A robot vacuum has a charging socket and a service socket side by side in its floor, with their mouths facing down. When a user pushes a plug in, up to 30 N tries to lift the socket off its seat. Design the part that holds both down.

Take the point midway between the sockets, level with their tops, as datum. The sockets are 9 mm square and centred at x = ±6. Each has two solder tags, 0.4 by 2.4 mm, at 2.8 mm either side of its centre along x; they stand 4.5 mm up and carry wires. Two bosses in the floor, at y = ±10, end level with the socket tops and take 2.2 mm tapping screws. The charging side carries 19 V and 1 A, so the part must not feed a flame. We need 60,000 a year.

One flat bar across both sockets does the job. It is moulded in flame-retardant PC-ABS, which also insulates the tags.

The bar is 2 mm thick, 23 by 10 mm over the sockets, with a rounded ear out to each screw. Each socket gets one slot of 7.4 by 4 mm for both its tags, which leaves 0.7 mm or more round them. The rest of the socket's top bears on the bar.

The slots make the middle the weakest section, with 8.2 mm of width left. A 30 N push in the middle of the 20 mm span gives 150 N mm, and 150 / (8.2 × 2²/6) = 27 MPa. The pushed socket lies 6 mm beside the screws' line and twists the bar as well; the material's yield stress of about 50 MPa leaves room for that. The screw holes are 2.5 mm, for free passage. The whole shape pulls straight out of a two-part mould.

The model, in CadQuery:

```python
"""Socket bar. The brief's datum lies at (92, 48.5, 26.5) here; +z is up."""

import cadquery as cq

SMALL_CLEAR = 2.5
PORTS = [(86, 48.5), (98, 48.5)]
PORT_Z = 11.5
PORT_TOP = PORT_Z + 15
PORT_SCREWS = [(92, 38.5), (92, 58.5)]
THICKNESS = 2

(left, y), (right, _) = PORTS
middle = ((left + right) / 2, y)
screw_span = PORT_SCREWS[1][1] - PORT_SCREWS[0][1]
base = (0, 0, PORT_TOP)

screw_strip = (
    cq.Workplane("XY", origin=base)
    .pushPoints([middle])
    .slot2D(screw_span + 2 * 3.2, 2 * 3.2, 90)
    .extrude(THICKNESS)
)

port_pockets = (
    cq.Workplane("XY", origin=base)
    .pushPoints(PORTS)
    .rect(7.4, 4)
    .extrude(THICKNESS)
    .edges("|Z")
    .fillet(0.5)
)

# takes the push of a plug off both sockets
bar = (
    cq.Workplane("XY", origin=base)
    .pushPoints([middle])
    .rect(right - left + 11, 10)
    .extrude(THICKNESS)
    .edges("|Z")
    .fillet(1.5)
    .union(screw_strip)
    .cut(port_pockets)
    .pushPoints(PORT_SCREWS)
    .circle(SMALL_CLEAR / 2)
    .cutBlind(THICKNESS)
)

result = bar
```
